A permanent-magnet rotor, turning at up to 5000 rpm, needs an end ring on each side where balancing weight can be added.

Measured from the end face of the rotor's steel core, in mm:
- The shaft's seat is 18.03 across. The ring slips over it and is bonded to the core's end.
- At the front there is exactly 2 between the core and a shaft collar 21 across. The front bearing, 35 across, is pressed on last, against the collar's far side, 3 from the core.
- At the rear the seat runs on for 3, with no collar.
- The core is 26.5 across, with magnets on it out to 32.5. Their ends touch the ring.
- A fibre band is wound over magnets and rings together and needs an even surface 32.5 across.

The ring must not draw flux from the magnets' ends. Weight is added as putty, at any angle, and must not stand proud. We need 40,000 a year.

The ring touches the magnets' ends, so steel would short-circuit their flux. Brass C260 doesn't, it is dense, and it blanks cleanly from 2 mm strip, which is the gap at the collar. The same ring serves both ends.

The outside is 32.5 mm, flush with the magnets, so the band lies flat across the joint. The bore is 18.1 mm, which slips over the seat with 0.07 mm of play.

Eight holes of 2.5 mm on a 25.5 mm circle take the putty. With one every 45 degrees, a correction at any angle can be split between two neighbours. Each hole holds 4.9 x 2 = 9.8 mm³. In putty of 2 g/cm³ that is 0.02 g, or 0.25 g mm at radius 12.75 mm. With the holes on one side full, a ring corrects 2.4 x 0.25 = 0.6 g mm. That is too little. The rotor weighs about 0.33 kg, and balance grade G2.5, usual for servo motors, leaves it 1.6 g mm at 5000 rpm, or 0.8 g mm at each ring. Core and magnets weigh about 146 g: only 0.02 mm off centre, they bring 1.5 g mm to each ring. The ring's own 9 g add 0.3 g mm if its play lets it sit 0.035 mm off. Of these 1.8 g mm, 1.2 would stay. So the holes must become slots, 2.5 mm wide and 5.5 mm long along the same circle. Each then holds 12.4 x 2 = 24.8 mm³, which is 0.05 g or 0.63 g mm; a ring corrects 2.4 x 0.63 = 1.5 g mm, and 0.3 stays. Whether that is enough for every rotor, the first ones must show on the balancing machine, with a half key in the shaft's keyway; if it isn't, the putty must be denser too. The putty sits inside the ring's thickness, with the core or a magnet behind it, and adds no length. At the front the holes start at radius 11.5 mm, outside the collar's 10.5, so they stay open until the front bearing is pressed on. That bearing then stands 1 mm from the ring and covers them, so the rotor must be balanced before it goes on.

CAD program (CadQuery, mm):

```python
"""Balance ring. Its holes take balancing putty."""

import cadquery as cq

CORE_BORE = 18
POLES = 8
ROTOR_D = 32.5
BALANCE_THICK, BALANCE_PLAY, BALANCE_PCD, BALANCE_HOLE_D = 2, 0.1, 25.5, 2.5

ring = (
    cq.Workplane("XY")
    .circle(ROTOR_D / 2)
    .circle((CORE_BORE + BALANCE_PLAY) / 2)
    .extrude(BALANCE_THICK)
)
balance_holes = (
    cq.Workplane("XY")
    .polarArray(BALANCE_PCD / 2, 0, 360, POLES)
    .circle(BALANCE_HOLE_D / 2)
    .extrude(BALANCE_THICK)
)

result = ring.cut(balance_holes)
```
